Inside a robot's wrist joint, a hollow shaft links motor, brake and gear. It turns at 3000 rpm with up to 0.7 N m. Cables run through its middle in a tube that turns separately.

Distances run backward from the gear input's end face.
- Gear input: 27 mm outside, 14 mm bore, six M3 threads on a 20.5 mm circle.
- Magnet rotor: 31 mm bore, from 4 to 16 mm, bonded.
- Ball bearing: 30 × 37 × 4 mm, from 19.5 to 23.5 mm.
- Brake hub: from 30 to 35 mm, bore 29.6 mm with flats 28.6 mm apart. It must float 1 mm each way.
- Encoder ring: 29 mm bore, from 36 to 40 mm, held by a set screw that needs a flat.
- Cable tube: 12 mm, with a 21.5 mm collar. Its bearing, 27 mm outside, sits inside this shaft from 31 to 35 mm and needs axial play.

Annual quantity: 150.

Everything lies round one axis, so the shaft is turned from bar. Four neighbours outside and a bearing inside leave thin walls, down to 0.8 mm under the flats. Steel bears that easily: 0.7 N m gives about 0.7 MPa of shear there. 42CrMo4 also expands like the bearings' rings, so the fits hold as the motor warms.

The front is a cup that centres on the gear input's 27 mm nose. Its 4 mm floor takes six M3 screws and has a 14 mm hole for the cable tube. Behind it the diameters step down from 34 to 31, 30, 29.6 and 29 mm, so rotor, brake and encoder ring slide on from the rear, and the bearing is pressed on from there.

Two flats, 11 mm long, drive the brake hub with 1 mm of float each way and give the set screw its seat. The inner bearing seat is 11 mm deep, which leaves its 4 mm bearing free to shift. Both bearing seats are ground.

CAD program (CadQuery, mm):

```python
"""Small rotor shaft. The gear input's end face lies on z = 2.5, and backward is -z."""

import cadquery as cq

FIT = 0.04
BOND = 0.05  # play of the encoder ring on its seat, taken off the shaft

# hollow strain wave unit, size 14
bore, in_d, in_pcd, in_z = 14, 27, 20.5, 2.5
case_floor, case_end = -17, -22.5
rotor_bore = 31
hub, shaft_bore = 34, 26.2
bearing, tube_bearing = (30, 37, 4), (20, 27, 4)
brake_bore, flats, ring_bore = 29.6, 28.6, 29
brake_h, ring_h = 10, 4

INPUT_SCREWS = 6
INPUT_CLEAR = 3.4
SHAFT_FLOOR = 4
FLOAT = 1  # room along the axis on each side of the brake disc's hub and of the encoder rings; the rotor shaft may lie 0.5 off either way

rotor_z = in_z - SHAFT_FLOOR  # the rotor's front end
brake_end = case_end - brake_h
shaft_end = brake_end - FLOAT - ring_h
flats_l = ring_h + brake_h / 2 + 2 * FLOAT
collar_z = brake_end + tube_bearing[2]  # the cable tube's shoulder for its bearing

front, seat, journal, lead = in_z + 4, (rotor_bore - 0.03) / 2, bearing[0] / 2 + 0.005, 0.3
brake, ring, past = brake_bore / 2 - FIT / 2, (ring_bore - BOND) / 2, case_floor - bearing[2] - 1
race = tube_bearing[1] / 2 + 0.005  # the outer ring of the tube's bearing floats in it

# (radius, z)
profile = [
    (in_d / 2 + 0.01 + lead, front), (hub / 2, front), (hub / 2, rotor_z), (seat, rotor_z), (seat, case_floor), (journal, case_floor),
    (journal, past), (brake, past - 1), (brake, shaft_end + ring_h), (ring, shaft_end + ring_h), (ring, shaft_end + lead), (ring - lead, shaft_end),
    (race + lead, shaft_end), (race, shaft_end + lead), (race, collar_z + 2 * FLOAT), (shaft_bore / 2, collar_z + 2 * FLOAT),
    (shaft_bore / 2, rotor_z), (bore / 2, rotor_z), (bore / 2, in_z), (in_d / 2 + 0.01, in_z), (in_d / 2 + 0.01, front - lead),
]
shaft = cq.Workplane("XZ").polyline(profile).close().revolve(360, (0, 0, 0), (0, 1, 0))

screw_holes = (
    cq.Workplane("XY", origin=(0, 0, in_z))
    .polarArray(in_pcd / 2, 0, 360, INPUT_SCREWS)
    .circle(INPUT_CLEAR / 2)
    .extrude(-SHAFT_FLOOR)
)

# two flats drive the brake disc and take the encoder ring's set screw
flat_cuts = (
    cq.Workplane("XY", origin=(0, 0, shaft_end))
    .pushPoints([(s * (flats / 2 + 5), 0) for s in (-1, 1)])
    .box(10, hub, flats_l, centered=(True, True, False))
)

result = shaft.cut(screw_holes).cut(flat_cuts)
```
